We need a plain coloured badge for the front of a robot accessory, with no text. It lies in a round-ended recess, 25 by 10 mm, in the rim of a 160 mm aluminium cover. The recess has a flat floor, 2 mm below the rim at the middle and 1 mm at its ends. Nothing may stand out of the rim, because gloves and hoses rub along it. It carries no load, but sees dust, oil and 5 to 60 °C. We use 400 a year and won't pay for a tool.

A flat piece with no load can be cut from sheet, so this is a laser-cut oval of dark blue PET film; that needs no tool at 400 a year.

It measures 24.4 by 9.4 mm, which leaves 0.3 mm all round in the recess, so it drops in without trimming. At 0.5 mm thick it stays about 0.5 mm below the rim even at the recess's shallow ends, out of reach of hoses. Its back is plain and flat, for glue.

The model, in build123d:

```python
"""Badge."""

from build123d import *

BADGE_RECESS_L = 25
BADGE_RECESS_W = 10
BADGE_T, BADGE_GAP = 0.5, 0.3

with BuildPart() as badge:
    with BuildSketch():
        SlotOverall(BADGE_RECESS_L - 2 * BADGE_GAP, BADGE_RECESS_W - 2 * BADGE_GAP)
    extrude(amount=BADGE_T)

result = badge.part
```
